- Covers the teeth behind the one being wound, so that the wire slides past them into the open slot.
- Datum: the stator's centre. X points away from the winding nose, Y to the rear, Z up.
- The stator is 41 mm across and 8 mm high, and turns; keep 1 mm from it. The tooth being wound points to −X. The slot beside it opens from Y = 2.1 to 3.2.
- A shoe up to 2.7 mm either side of Y = 0 stands in front of that tooth.
- The support is a flat strip, 15 mm wide, centred on Y = 56 with its front face at X = −3. It has M3 clearance holes at Z = −3 and +18.
- The tip's place in Y must be adjustable.
- A 0.25 mm enamelled wire circles the X axis from 56 mm radius and pulls with up to 4 N.
- 20 a year, no moulds.

A curved blade that tapers in two directions would need a mould or long milling. At 20 a year I print it in PETG.

The inside follows a 21.5 mm radius, 1 mm outside the stator. The tip ends at Y = 3.3, just past the slot, so the slot stays open and the next tooth head is covered. There the blade's rounded end is about 3.9 mm high each way from the middle, close to the stator's 4. It rises at about 40 degrees near the tip and reaches 12.5 mm at Y = 20.5, so that the wire slides off toward the slot. The edges it runs over are rounded 0.6 mm.

The pad is 4 mm thick, with two 3.4 mm slots that allow 2.5 mm of setting in Y, 1.25 mm each way. They are there to bring the tip to Y = 3.3 when the strip or the print is a little off; the tip itself has no room to spare. From there a shift inward takes as much from the 1 mm gap where the blade passes the stator's side, near Y = 21, and at about 1 mm it touches. Before that, at 0.6 mm, the tip is level with the shoe's side and shuts the wire's way. A shift outward bares the next tooth's head, 1.35 mm of it at the full 1.25 mm, and the wire can catch there. So set the tip to Y = 3.3, never inward.

It is printed on its outer edge in 0.12 mm layers, then tumbled smooth. Bending therefore pulls across the layers. At Y = 14 the blade is 2.1 x 21.7 mm, and 4 N at the tip gives about 3 MPa.

The part in CadQuery (millimetres):

```python
"""Rear guard. A blade that cups the stator and leads the wire past the neighbouring teeth."""

import math
import cadquery as cq

SHEET = 2
SETTING = 2.5  # what a slot lets a piece be shifted
CLEAR = {2: 2.4, 3: 3.4, 4: 4.5, 5: 5.5, 8: 9}  # clearance holes by thread
AXIS_Z = 150
CORE_D = 41
TUBE_Y = 56
BRIDGE_X = (-40, -5)
STRAP_W = 15
GUARD_BOLTS = (147, 168)
GUARD_T, GUARD_H, GUARD_GAP, GUARD_TIP, GUARD_LIP, GUARD_ROUND = 4, 50, 1, 3.3, 1.6, 0.6
GUARD_EDGE = [(GUARD_TIP, 4.3), (7, 7.6), (11.5, 10.2), (CORE_D / 2, 12.5), (40, 18)]  # across, half height: steep at the tip, so that the wire slides off


def about(width, middle=0):
    return middle - width / 2, middle + width / 2


back, cup = BRIDGE_X[1] + SHEET, CORE_D / 2 + GUARD_GAP
near, far = about(STRAP_W, TUBE_Y)
heel, lip = (back, math.sqrt(cup**2 - back**2)), (-cup - GUARD_LIP, 0)
edge = [*GUARD_EDGE, (near, GUARD_H / 2), (far + 1, GUARD_H / 2)]
middle = (math.atan2(heel[1], heel[0]) + math.pi) / 2  # direction of the cup arc's midpoint

plan = (
    cq.Workplane("XY")
    .moveTo(back, near - 1)
    .lineTo(back, far)
    .lineTo(back + GUARD_T, far)
    .lineTo(back + GUARD_T, near - 1)
    .lineTo(*heel)
    .threePointArc((cup * math.cos(middle), cup * math.sin(middle)), (-cup, 0))
    .lineTo(*lip)
    .spline(
        [(-19, 14), (-11, 22.5), (-5.5, 31), (back, near - 1)],
        tangents=[(0, 1), (0, 1)],
        includeCurrent=True,
    )
    .close()
    .extrude(GUARD_H)
    .edges(
        cq.NearestToPointSelector((*heel, GUARD_H / 2))
        + cq.NearestToPointSelector((back + GUARD_T, near - 1, GUARD_H / 2))
    )
    .fillet(1)
)
plan = plan.union(plan.translate((0, 0, -GUARD_H)))

taper = (
    cq.Workplane("YZ", origin=(-CORE_D, 0, 0))
    .polyline([(y, -z) for y, z in edge] + edge[::-1])
    .close()
    .extrude(2 * CORE_D)
    .edges("|X")
    .filter(lambda e: GUARD_TIP + 1 < e.Center().y < far)
    .fillet(8)
    .edges("|X and <Y")
    .fillet(1)
)

guard = (
    plan.intersect(taper)
    .edges("(not |X) and ((not |Z) or <Y)")
    .fillet(GUARD_ROUND)  # the wire runs over these
)

# the wire's gap beside the shoe is set here
slots = (
    cq.Workplane("YZ", origin=(back, 0, 0))
    .pushPoints([(TUBE_Y, z - AXIS_Z) for z in GUARD_BOLTS])
    .slot2D(SETTING + CLEAR[3], CLEAR[3])
    .extrude(GUARD_T)
)

result = guard.cut(slots)
```
